Two taper roller bearings hold the worm shaft of a heavy turntable drive. They sit in a steel cartridge, and this part closes the cartridge's open end and sets their preload.

Requirements, with depths from the cartridge's end face:
- Cartridge thread M76 x 1.5, 8 mm long from the end face.
- It presses on the outer ring of the first bearing, whose face lies 10 mm deep and runs from 52 to 72 mm in diameter, with a 1.5 mm corner radius outside.
- The bearing's cage can reach past that face and needs a bore of at least 55 mm in front of it.
- A shaft of 45 mm turns inside it and must not touch.
- It may stand up to 2 mm out of the end face.
- It takes the worm's thrust in one direction: 24 kN at peak.
- The fitter turns it from the open end and must be able to feel the preload.
- It runs in gear oil. One per machine, 60 machines a year.

A threaded ring meets all of this. It is turned from C45, with thread and pressing face cut in one clamping, so that they are square to each other; a skew face would load the rollers on one side.

It is 10 mm thick, so it ends level with the cartridge when it touches the bearing. The thread carries over 8 mm: 24,000 / (π × 75 × 8 / 2) = 25 MPa in shear, which is low.

The bore is 55 mm. That leaves 5 mm all round the shaft and still covers most of the bearing ring's face. It is also the least that the bearing's cage allows: in a smaller bore the cage could rub.

Slots across the rim would cut into the thread, so the spanner gets four blind holes in the open face, 4 mm wide and 5 deep, on a 65.5 mm circle in the middle of the ring.

Nothing in the ring's shape keeps it from turning back as the worm's thrust reverses, and the preload would go with it. So its thread, clean and dry, gets three drops of medium-strength thread locker before it is screwed in, kept off the bearing; the fitter sets the preload before they harden. A hot-air gun softens them when the ring has to come out.

CAD program (CadQuery, mm):

```python
"""Index ring nut."""

import math
import cadquery as cq

DRILL_POINT = 140
LEAD_IN = 0.8
RING_NUT_T, SPANNER_HOLE = 10, (4, 5)
ring_thread = 76
cup_clear = 55


def point_h(d):
    return d / 2 / math.tan(math.radians(DRILL_POINT / 2))


def pin_hole(d, depth):
    return (
        cq.Workplane("XZ")
        .polyline([(0, 0), (d / 2, 0), (d / 2, depth), (0, depth + point_h(d))])
        .close()
        .revolve(360, (0, 0, 0), (0, 1, 0))
    )


# M76 x 1.5, goes in with medium-strength thread locker
nut = (
    cq.Workplane("XY")
    .circle(ring_thread / 2)
    .circle(cup_clear / 2)
    .extrude(RING_NUT_T)
    .faces("<Z or >Z")
    .edges()
    .chamfer(LEAD_IN)
)

spanner_hole = pin_hole(*SPANNER_HOLE).val()
spanner_holes = (
    cq.Workplane("XY")
    .polarArray((ring_thread + cup_clear) / 4, 0, 360, 4)
    .eachpoint(lambda loc: spanner_hole.moved(loc))
)

result = nut.cut(spanner_holes)
```
